Cutting oil has to pass from a fixed tube into the turning arbor of a portable magnetic drill, and this ring, which does not turn, makes the connection. Its datum is the top of a washer on the arbor's shoulder: above it the arbor has a 38 mm ground track with a 3 mm cross hole 7 mm up, and the gear box's underside is 14 mm up. A 4 mm pin in the gear box, 29 mm from the axis, reaches 6 mm down to stop rotation, and a hose nipple with a 4.5 mm long M5 thread points out at 90 degrees to it. Two bought shaft seals, 38 x 48 x 4 mm, keep the oil in at 0.006 bar and 520 rpm. The radius must stay under 43 mm, and 1,500 are needed a year.

The load is only seal drag, so the ring is aluminium 6061: light, quickly turned from bar, and safe from rust in cutting fluid.

It is 13.7 mm high, 0.3 mm less than the gap, so it floats between washer and gear box. The seals are pressed into 48 mm seats, one from each face. Between them a 5.7 mm high chamber of 42 mm bore leaves 2 mm all round the arbor. The arbor's cross hole opens into it at every angle, so oil flows while the arbor turns.

The outside is 68 mm. That leaves 10 mm beyond the seals, and the pin's hole sits in the middle of it with 2.7 mm of wall on either side. The hole is 4.6 mm wide and 7 mm deep, so the pin stops the ring but does not pull it off centre.

A flat is milled where the nipple seals. Behind its 6 mm thread a 3 mm hole leads into the chamber.

The model, in CadQuery:

```python
"""Oil ring."""

import cadquery as cq

PITCH = 0.8  # ISO metric coarse, M5
PEG_X = -29
OIL_RING_D, OIL_RING_H, SEAL_D, SEAL_H, OIL_ROOM, PEG_HOLE = 68, 13.7, 48, 4, 42, 4.6
OIL_RING = [(OIL_RING_D - 2, 0), (OIL_RING_D, 1), (OIL_RING_D, OIL_RING_H - 0.5), (OIL_RING_D - 1, OIL_RING_H)]

NIPPLE_AT = (0, OIL_RING_D / 2 - 0.5, OIL_RING_H / 2)

# Ring section, with a seal seat at each end of the bore
section = [
    (OIL_ROOM, SEAL_H),
    (SEAL_D, SEAL_H),
    (SEAL_D, 0),
    *OIL_RING,
    (SEAL_D, OIL_RING_H),
    (SEAL_D, OIL_RING_H - SEAL_H),
    (OIL_ROOM, OIL_RING_H - SEAL_H),
]
oil_ring = (
    cq.Workplane("XZ")
    .polyline([(d / 2, z) for d, z in section])
    .close()
    .revolve(360, (0, 0, 0), (0, 1, 0))
)

# Peg hole
peg_hole = cq.Workplane("XY", origin=(PEG_X, 0, OIL_RING_H)).circle(PEG_HOLE / 2).extrude(-7)
oil_ring = oil_ring.cut(peg_hole)

# Flat for the nipple
flat = (
    cq.Workplane("XY", origin=(0, NIPPLE_AT[1], 0))
    .box(2 * OIL_RING_D, OIL_RING_D, OIL_RING_H, centered=(True, False, False))
)
oil_ring = oil_ring.cut(flat)

# A thread, its tapping hole two pitches deeper, and the oil way into the bore
for d, depth in [(5, 6), (round(5 - PITCH, 1), 6 + 2 * PITCH), (3, 14)]:
    oil_ring = oil_ring.cut(cq.Workplane("XZ", origin=NIPPLE_AT).circle(d / 2).extrude(depth))

result = oil_ring
```
